- Removable sample shelf for a vacuum oven. It carries 5 kg, on a tray 250 x 380 mm or in loose dishes.
- It slides in channel runners on both side walls. Their backs are 309 mm apart, their inner edges 286 mm, and they are 17 mm high inside.
- The chamber is 455 mm deep, and the back wall stops the shelf.
- The lowest runners' bearing faces are 30 mm above the chamber floor. With shelves on the lowest and highest runners, 228 mm apart, at least 180 mm must stay clear between them.
- Heat comes only from the runners and by radiation from the walls, at 40 to 200 °C and down to 1 mbar. Vapour should pass through the shelf.
- It is drawn out by hand and washed.
- Quantity: 800 a year.

At 1 mbar hardly any air carries heat, so the shelf itself must bring it from the runners to the samples. Aluminium does that well; 2 mm 5052 is also light to lift and needs no coating. It is punched on a turret and folded on a brake, with no tool of its own.

- At 305 mm wide it has 2 mm a side between the runners' backs and rests on 9.5 mm at each edge.
- The front and rear edges are folded to 14 mm lips, which act as beams across the chamber: 50 x 295 / 8 / 130 = 14 MPa. They are 274 mm wide and pass between the runners with 6 mm a side.
- The depth of 425 mm takes the 380 mm tray.
- 900 holes of 6 mm at 10.5 mm pitch let vapour through. The side margins of 23.5 mm stay plain, so no hole edge rubs on a runner.
- Hanging 12 mm down, the lips leave 214 mm between shelves.

The model, in build123d:

```python
"""Shelf, drawn upside down: its top face lies at z = 0 and the lips, which hang down in the oven, point up."""

from build123d import *

SHELF_W, SHELF_L, SHELF_T, SHELF_LIP, SHELF_LIP_W = 305, 425, 2, 14, 274
PERF_D, PERF_PITCH, PERF_COUNT = 6, 10.5, (25, 36)
CUT = Mode.SUBTRACT


def rod(d, z0, z1, mode=Mode.ADD):
    with Locations((0, 0, (z0 + z1) / 2)):
        Cylinder(d / 2, z1 - z0, mode=mode)


def pad(w, h, z0, z1, mode=Mode.ADD):
    with Locations((0, 0, (z0 + z1) / 2)):
        Box(w, h, z1 - z0, mode=mode)


def channel(w, h, t, r=None):
    """Section of a sheet with two legs bent up at the inner radius r, one thickness if not given."""
    r = r or t
    with BuildSketch() as s:
        with Locations((0, h)):
            RectangleRounded(w, 2 * h, r + t)
            RectangleRounded(w - 2 * t, 2 * (h - t), r, mode=CUT)
        Rectangle(w, 2 * h, mode=Mode.INTERSECT)
    return s.sketch


with BuildPart() as p:
    with BuildSketch(Plane.YZ):
        add(channel(SHELF_L, SHELF_LIP, SHELF_T))
    extrude(amount=SHELF_LIP_W / 2, both=True)
    pad(SHELF_W, SHELF_L - 6 * SHELF_T, 0, SHELF_T)
    with GridLocations(PERF_PITCH, PERF_PITCH, *PERF_COUNT):
        rod(PERF_D, -1, SHELF_T + 1, CUT)

result = p.part
```
